- Carries one wheel of a small toy robot and takes its drive through a slipping clutch. Datum: robot's middle plane; positions along the axle, mm.
- Plain plastic bearings: 3.15 bore, from 4.6 to 9.85 and from 28.15 to 33.0.
- Clutch spring: 5.0 inside, 6.2 outside, 7.5 N, needs a seat at 11.
- Loose gear: 4.65 bore, from 17.9 to 22.0.
- Clutch ring: 3.3 bore, from 22 to 28, fixed to the axle; its position sets the spring's load.
- Wheel hub: plastic, 2.9 bore, from 33.3 to 40.8, fixed.
- Spring, gear and ring all go on from the wheel's end.
- Loads: 35 N at 35.5, when a child leans on the robot, and 80 mN·m.
- Must not rust in a damp playroom. Needed: 120,000 a year.

At 120,000 a year a stepped steel pin is better headed than turned. I start from wire of the journal's diameter, 4.5 mm, extrude both ends down and upset a collar of 6.5 × 1 mm, whose face at 11 seats the spring.

From there the diameters fall toward the wheel, so every piece slides on in order: 4.5 mm under the gear, 3.4 mm under the clutch ring, 3 mm for the outer bearing and hub. The ring passes freely over the hub's seat and stops on the journal's shoulder at 22, which sets the spring without a gauge. Collar and ring also hold the axle endwise between its bearings.

The lean bends it most in the outer bearing, 4.9 mm from the wheel's middle: 172 N·mm / 2.65 mm³ = 65 MPa, easy for this steel. Ring and hub grip on knurls, and nickel plating keeps off rust.

The model, in CadQuery:

```python
"""Axle, drawn smooth. Knurls under the clutch ring and under the hub make it 0.1 larger across their crests: 3.5 and 3.1. The ring stops on the journal's shoulder, which sets the clutch's spring and the end play."""

import cadquery as cq

GAP = 0.2  # bevel on the collar's edges
GEAR_Z = [10, 12.9, 15.8, 19.4]
OUTPUT_W = 2.6
AXLE_D = 3
AXLE_FROM = 4.8
AXLE_TO = 40.8
COLLAR_D = 6.5
COLLAR_Z = 10
COLLAR_T = 1
JOURNAL_D, CLUTCH_SEAT = 4.5, 3.4  # under the output gear, and under the clutch ring, whose bore clears the hub's knurl
CLUTCH_L = 6
CLUTCH_Z = GEAR_Z[3] + OUTPUT_W


def axle_outline():
    shank, collar, journal, seat, edge = AXLE_D / 2, COLLAR_D / 2, JOURNAL_D / 2, CLUTCH_SEAT / 2, 0.3
    top, seat_end = COLLAR_Z + COLLAR_T, CLUTCH_Z + CLUTCH_L - 0.3
    return [(0, AXLE_FROM), (shank - edge, AXLE_FROM), (shank, AXLE_FROM + edge), (shank, COLLAR_Z), (collar - GAP, COLLAR_Z), (collar, COLLAR_Z + GAP),
            (collar, top - GAP), (collar - GAP, top), (journal, top), (journal, CLUTCH_Z), (seat, CLUTCH_Z), (seat, seat_end - 0.5), (shank, seat_end),
            (shank, AXLE_TO - edge), (shank - edge, AXLE_TO), (0, AXLE_TO)]


axle = cq.Workplane("XZ").polyline(axle_outline()).close().revolve(360, (0, 0, 0), (0, 1, 0))

result = axle
```
